Design the shaft of a direct-drive propeller motor. Datum: the motor's mounting face; z runs toward the propeller.

Two bearings, 25 x 47 x 12, lie at z = -3 to 9 and 58 to 70, with a spacer between them. A lock nut, M20 x 1 and 6 wide, clamps their inner rings from the mounting end. A magnet 6 in diameter and 3 long must end at z = -11.5.

The motor's bell has a web from z = 80 to 85 with a 25 mm bore. The blades fill 85 to 135, and a plate with a 25.2 bore ends at 141. Six M8 bolts on a 75 circle clamp all three to the shaft. The bell passes its torque straight to the blades.

Thrust of 850 N pushes toward the mounting end. Allow 85 N m of bending from uneven flow. 48 a year.

Since torque goes from bell to blades, the shaft has only to locate, clamp and take thrust and bending. It is turned from 42CrMo4: journals and thread in one chucking, so they run true, then the propeller's end.

The journals are 25.01 mm, a light press in the bearings. There 85 N m gives 55 MPa. A 31 mm shoulder at z = 70 takes the thrust on the inner ring, and the M20 thread at the other end clamps the rings and spacer against it.

The flange is 90 mm wide, to go round the bolt circle, and 8 thick, one diameter of M8 thread. Beyond it a 24.96 mm spigot runs to z = 141 and centres bell and plate. That spigot carries little, so a 16 mm bore 70 deep lightens it.

The magnet sits 1 mm deep in the other end, and most of it stands clear of the steel.

The model, in OpenSCAD:

```openscad
// Motor shaft.

$fn = 96;

motor_bearing = [25, 32, 47, 12];
carrier_end = 70;
web_from = 80;
web_to = 85;
shaft_end = -9.5;
shaft_thread = 20;
shaft_flange_d = 90;
shaft_flange_from = 72;
shaft_bore = 16;
shaft_bore_depth = 70;
magnet_seat = 1;  // the sensor's magnet stands clear of the steel
prop_bolt = 8;
prop_bolt_circle = 75;
root_t = 50;
hub_t = 6;
hub_from = web_to + root_t;
top = hub_from + hub_t;
eps = 0.01;

// From the sensor's end: thread M20 x 1, its relief, the two journals, the flange and the propeller's spigot.
function shaft_outline() =
    let (r = motor_bearing[0] / 2 + 0.005, thread = shaft_thread / 2)
    [
        [thread - 0.8, shaft_end],
        [thread, shaft_end + 0.8],
        [thread, -3.5],
        [thread - 0.8, -3.5],
        [thread - 0.8, -1.5],
        [r - 0.5, -1.5],
        [r, -1],
        [r, carrier_end],
        [r + 3, carrier_end],
        [r + 3, shaft_flange_from],
        [shaft_flange_d / 2, shaft_flange_from],
        [shaft_flange_d / 2, web_from],
        [r - 0.025, web_from],
        [r - 0.025, top - 1],
        [r - 1.025, top]
    ];

// A round piece about z, from its (radius, height) outline.
module turned(outline) {
    rotate_extrude()
        polygon(outline);
}

difference() {
    turned(concat([[0, shaft_end]], shaft_outline(), [[0, top]]));

    // the angle sensor's magnet
    translate([0, 0, shaft_end - eps])
        cylinder(r = 3.05, h = magnet_seat + eps);

    translate([0, 0, top - shaft_bore_depth])
        cylinder(d = shaft_bore, h = shaft_bore_depth + eps);

    for (a = [30 : 60 : 330])
        rotate([0, 0, a])
            translate([prop_bolt_circle / 2, 0, shaft_flange_from - eps])
                cylinder(d = prop_bolt, h = web_from - shaft_flange_from + 2 * eps);
}
```
